- Closes one side of an outdoor camera turret, over a belt drive or a cable, and comes off for service.
- Datum: centre of the tilt axis, x outward along it, z up.
- The turret's outer form, which the cover continues: a ball of 59 mm radius above the axis, an upright cylinder of the same radius below.
- The turret's side face is at x = 39.5, its ledge at z = -60; a fillet of 4 mm radius joins them. A sponge strip, 2 mm thick, lies on both and should be squeezed to 1.3.
- Five bosses with pilot holes for 2.2 mm tapping screws end at x = 43: (y, z) = (±32, 2), (±32, -44), (0, 32).
- Inside, a pulley hub of 16 mm diameter reaches x = 55.3.
- Load: knocks in a roll-over, beyond what a cage takes.
- Rain, sun, -10 to 40 °C; 80 a year.

A shell with a ball on top and a cylinder below would need a costly mould for 80 pieces. I print it in PA12, lying on its rim, and seal it with paint, since printed nylon is slightly porous.

The wall is 2.5 mm. Its inner face then has a radius of 56.5 mm, and the edge of the pulley's hub comes to 55.9, so 0.6 mm is free. A thicker wall would soon touch.

The rim stops 1.3 mm from the side face and from the ledge. To hold the gap at the side face, five columns of 8 mm diameter grow from the shell down to x = 43 and stand on the bosses. The screws pull plastic onto plastic, and the sponge on the side face gets its squeeze whatever the fitter's hand. On the ledge it does not: a 2.2 mm screw has 0.2 mm of play either way in its 2.6 mm hole, so the gap there can lie anywhere from 1.1 to 1.5 mm, and the sponge pushes the cover up. The fitter must press the cover down while tightening the screws. The screw heads sink into 5 mm bores and press on the last 2.1 mm of each column, so short screws do and nothing sticks out to catch. But the screws stand inside the sponge's line: under a dry head, rain would creep down the 0.2 mm round the screw and into the turret. So I have each head bedded in silicone, of the neutral-cure kind, which doesn't corrode the screw. The fitter lays a bead round the hole, on the floor of the 5 mm bore, and drives the screw while it is wet. At each service the old silicone is scraped out and a new bead laid.

CAD program (build123d, mm):

```python
"""Turret cover. Closes a cheek, over the tilt belt or the head's cable."""

from build123d import *

BALL_R = 59
SHELL = 2.5
CHEEK_X = 37
CHEEK_BOSS_X = 43
COVER_Z = 60
SEAM = 1.3
SEAM_R = 4
SEAM_X = CHEEK_X + SHELL
COVER_SCREW_AT, COVER_SCREW_X = ((32, 2), (-32, 2), (32, -44), (-32, -44), (0, 32)), 45.1
TAPPING_CLEAR = 2.6
TAPPING_SINK = 5  # the heads are bedded in silicone here, against rain
BOSS_D = 7


def outline(corners):
    """A sketch through corners (x, y) or (x, y, radius)."""
    points = [c[:2] for c in corners]
    turning = sum(a[0] * b[1] - a[1] * b[0] for a, b in zip(points, points[1:] + points[:1]))
    with BuildSketch() as shape:
        Polygon(*(points if turning > 0 else points[::-1]), align=None)
        for x, y, radius in (c for c in corners if len(c) > 2 and c[2]):
            fillet(shape.vertices().sort_by_distance((x, y, 0))[0], radius)
    return shape.sketch


def capsule(r, low):
    """The turret's outer form about the tilt axis: a cylinder from `low`, under a half ball."""
    with BuildPart() as form:
        with BuildSketch(Plane.YZ):
            with BuildLine():
                Polyline((0, r), (0, low), (r, low), (r, 0))
                RadiusArc((r, 0), (0, r), -r)
            make_face()
        revolve()
    return form.part


def cover_room(seam):
    """Where the cover on the +x side lies, less a seam."""
    x, z = SEAM_X + seam, seam - COVER_Z
    with BuildPart() as room:
        extrude(Plane.XZ * outline([(x, z, SEAM_R - seam), (2 * BALL_R, z), (2 * BALL_R, 2 * BALL_R), (x, 2 * BALL_R)]), amount=2 * BALL_R, both=True)
    return room.part


with BuildPart() as cover:
    add(capsule(BALL_R, -COVER_Z))
    add(cover_room(SEAM), mode=Mode.INTERSECT)
    with BuildPart(mode=Mode.SUBTRACT):
        add(capsule(BALL_R - SHELL, -COVER_Z))
        with BuildSketch(Plane.YZ.offset(CHEEK_BOSS_X)):
            with Locations(*COVER_SCREW_AT):
                Circle(BOSS_D / 2 + 0.5)
        extrude(amount=BALL_R, mode=Mode.SUBTRACT)
    with Locations(*[Plane.YZ.location * Pos(y, z, BALL_R) for y, z in COVER_SCREW_AT]):
        CounterBoreHole(TAPPING_CLEAR / 2, TAPPING_SINK / 2, BALL_R - COVER_SCREW_X, BALL_R - CHEEK_BOSS_X)

result = cover.part
```
